We need the upright of a toy scooter's steering column, from its foot back to the rider's knees.

Datum: the centre of the lower axle, which lies across the scooter.
- Lower axle: cross-shaped, arms upright and level.
- Handle axle: parallel to it, 19.2 mm back and 38.4 mm up, its arms turned 53.13° backward.
- Both are 4.8 mm across with 1.8 mm arms. The part must grip them so that nothing turns.
- Links on both axles leave 8.1 mm between their inner faces.
- The foot's top is 4.3 mm below the datum.

A child may push sideways with 8 N, up to 10 mm above the handle axle. Customers should be able to add pieces along the upright, using the system's 4.9 mm pin holes at 8.0 mm pitch, counterbored 6.2 x 0.8 mm. White, without paint; 100,000 a year.

Two equal arms of 24 mm reach the handle axle if the upper one is turned 53.13°: 24 + 24 x 0.6 = 38.4 up and 24 x 0.8 = 19.2 back. At 8 mm pitch that gives seven holes. The end ones are cross-shaped, each square to its own arm, with slots of 1.78 mm that grip the axles. The five between are pin holes.

The section is 7.4 mm wide and 7.8 mm thick, so it fits between the links and clears the foot by 0.6 mm. The weakest place under load is the lowest pin hole, where 8 N x 40.4 mm = 323 N mm. With 73 mm⁴ left round the hole, bending gives 323 x 3.9 / 73 = 17 MPa. ABS bears about 42.

White ABS needs no paint. A two-plate injection mould draws along the holes, so the bend costs no slides. Pockets 3 mm deep from each face core the solid between the holes, and the inside of the bend has a 0.5 mm radius.

The model, in build123d:

```python
"""Bent beam, lying on its side: the origin is the centre of the lower axle, y points up, x back and z across the scooter."""

from math import atan2, cos, degrees, radians, sin
from build123d import *

PITCH = 8.0
PLAY = 0.2  # a piece is this much shorter than the modules that it fills
MODULE = PITCH - PLAY
CROSS_GRIP = 0.02  # on an axle's flanks, in a closed hole: 17 to 20 N, and 7 MPa in the wall
DRAFT = 0.6
EDGE = 0.15  # radius on outer edges
BEAM_W = 7.4
HOLE_D = 4.9
CBORE_D, CBORE_DEPTH = 6.2, 0.8  # leaves a low rim of 0.5 to 0.6, the thinnest section of a beam
LAND_D = BEAM_W  # the land round each hole, which the pockets leave
BEAM_RIM = 1.1  # beside a beam's cored pockets
POCKET_DEPTH = 3.0
ARM_HOLES = 4
BEND = degrees(atan2(4, 3))  # a 3-4-5 triangle
CROOK_R = 0.5  # inside the bend
AXLE_ARM = 1.8
AXLE_FILLET = 0.3
CROSS_HOLE_D = 5.0  # clears the arms' tips
ARM_L = (ARM_HOLES - 1) * PITCH
SIDES = (-1, 1)


def cross(plane, across, arm):
    """The section of a cross axle or hole, with every corner rounded."""
    with BuildSketch(plane) as section:
        Rectangle(2 * across, arm)
        Rectangle(arm, 2 * across)
        Circle(across / 2, mode=Mode.INTERSECT)
        fillet(section.vertices().filter_by(lambda v: min(abs(v.X), abs(v.Y)) > arm / 4), AXLE_FILLET)
    return section.sketch


def cross_core(grip=CROSS_GRIP):
    """The room of the system's cross hole along z: it grips the flanks in the middle, and eases toward each mouth as a lead-in."""
    with BuildPart() as core:
        for height in (-PITCH / 2, 0, PITCH / 2):
            ease = 2 * abs(height) * sin(radians(DRAFT))
            add(cross(Plane.XY.offset(height), CROSS_HOLE_D + ease, AXLE_ARM - grip + ease))
        loft(ruled=True)
    return core.part


def pin_core():
    """The room of the system's pin hole along z: narrowest in the middle, with a counterbore at each end."""
    with BuildPart() as core:
        with BuildSketch():
            Circle(HOLE_D / 2)
        extrude(amount=MODULE / 2, both=True, taper=-DRAFT)
        for side in SIDES:
            with BuildSketch(Plane.XY.offset(side * (MODULE / 2 - CBORE_DEPTH))):
                Circle(CBORE_D / 2)
            extrude(amount=side * 2 * CBORE_DEPTH, taper=-DRAFT)
    return core.part


def round_faces(builder):
    """Rounds the edges of the top and bottom faces."""
    levels = builder.edges().group_by(Axis.Z)
    fillet(levels[0] + levels[-1], EDGE)


def beam_outline(plane, corners, width):
    with BuildSketch(plane) as outline:
        with BuildLine():
            Polyline(*corners)
            offset(amount=width / 2)
        make_face()
        for bend in corners[1:-1]:
            fillet(outline.vertices().sort_by_distance((*bend, 0))[2], CROOK_R)
    return outline.sketch


def beam_pockets(corners, holes, thickness=MODULE, depth=POCKET_DEPTH):
    """Cores a beam between its holes, from both faces."""
    for side in SIDES:
        with BuildSketch(Plane.XY.offset(side * thickness / 2)) as pockets:
            add(beam_outline(Plane.XY, corners, BEAM_W - 2 * BEAM_RIM))
            with Locations(*holes):
                Circle(LAND_D / 2, mode=Mode.SUBTRACT)
            fillet(pockets.vertices().filter_by(lambda v: min((Vector(v) - Vector(h)).length for h in holes) < LAND_D / 2 + 0.01), EDGE)
        extrude(pockets.sketch, amount=-side * depth, taper=DRAFT, mode=Mode.SUBTRACT)


BENT_HOLES = [(0, k * PITCH) for k in range(ARM_HOLES)] + [
    (k * PITCH * sin(radians(BEND)), ARM_L + k * PITCH * cos(radians(BEND))) for k in range(1, ARM_HOLES)
]
BENT_CORNERS = BENT_HOLES[:: ARM_HOLES - 1]

with BuildPart() as beam:
    extrude(beam_outline(Plane.XY.offset(-MODULE / 2), BENT_CORNERS, BEAM_W), amount=MODULE, taper=DRAFT)
    round_faces(beam)
    beam_pockets(BENT_CORNERS, BENT_HOLES)
    with Locations(*BENT_HOLES[1:-1]):
        add(pin_core(), mode=Mode.SUBTRACT)
    # A cross hole at each end, square to its arm
    with Locations(BENT_HOLES[0], Location(BENT_HOLES[-1], -BEND)):
        add(cross_core(), mode=Mode.SUBTRACT)

result = beam.part
```
